- Seals and bonds one square panel into the grooved aluminium frame of a dry-storage cabinet. The bonded panel also keeps the frame square.
- Panel: 499 x 499 x 5 mm, acrylic in five places and phenolic laminate in the sixth.
- Groove: 7 mm wide, its floor 505 mm square. Its fins are 10 mm high, with tips rounded 0.5 mm. They meet at the corners in mitres that can leak.
- The panel is centred and lies against one fin. That leaves 2 mm to the other fin and 3 mm at each edge.
- The frame is already closed when the seal goes in; only the 2 mm gap can be reached.
- From 20 to 70 °C an acrylic edge moves out 0.59 mm and a corner 0.83 mm. At -20 °C an edge moves in 0.47 mm.
- Load: an upright panel's weight, 15 N.
- A cracked panel must be replaceable.
- Six per cabinet, 6,000 a year.

A panel that moves in its frame needs a seal that stretches, and a closed frame needs one that can be put in afterwards. I use an elastic, non-sag polyurethane sealant, gunned into the gap and struck off at the fin. It can be cut out again to change a panel.

The bead fills the 2 mm between panel and fin. At a corner, 0.83 mm of movement shears it by 0.83 / 2 = 41 %.

It is 6.5 mm wide, from the panel's edge to where the fin's tip starts to round. This gives about 12,800 mm² of bond, so the panel's 15 N loads it by only 0.001 MPa.

The bead stops at the panel's edge. Sealant along the whole 3 mm space would block the room that the panel grows into. Only at the corners does it go down to the groove's floor, as plugs reaching 5 mm along each side. They close the fins' mitres, and their open ends leave the rubber somewhere to bulge.

CAD program (OpenSCAD, mm):

```openscad
// Glazing seal. A bead of elastic sealant between one fin and a pane that lies on the other, at z = 0. Four plugs shut the fins' mitres.

$fn = 96;

SIZE = 555;  // the body is a cube
TUBE = 25;
FIN = 10;  // height of the fins that hold a pane
GROOVE = 7;
TIP_R = 0.5;
BAR_L = SIZE - 2 * TUBE;
PANE_T = 5;
PANE_ROOM = 3;  // at each edge, free of sealant; from -20 to 70 C a pane's edge moves up to 0.6 either way
PANE = BAR_L - 2 * PANE_ROOM;
SEAL_PLUG = 5;  // for this length from each corner the sealant goes down to the groove's floor
opening = BAR_L - 2 * (FIN - TIP_R);
eps = 0.01;

// square plate from z = 0, its top and bottom edges rounded, its upright edges sharp
module rounded_plate() {
    intersection_for(a = [0, 90])
        rotate([0, 0, a])
            rotate([90, 0, 0])
                linear_extrude(BAR_L + 2 * eps, center = true)
                    offset(r = TIP_R)
                        offset(delta = -TIP_R)
                            translate([-BAR_L / 2, 0])
                                square([BAR_L, GROOVE]);
}

// square cutter from below z = 0 up to the height top
module square_cut(side, top) {
    translate([-side / 2, -side / 2, -eps])
        cube([side, side, top + eps]);
}

difference() {
    rounded_plate();
    square_cut(opening, GROOVE + eps);
    square_cut(PANE, PANE_T);  // the pane
    for (a = [0 : 90 : 270])  // the room that the pane grows into
        rotate([0, 0, a])
            translate([PANE / 2, -BAR_L / 2 + SEAL_PLUG, -eps])
                cube([2 * PANE_ROOM, BAR_L - 2 * SEAL_PLUG, GROOVE + 2 * eps]);
}
```
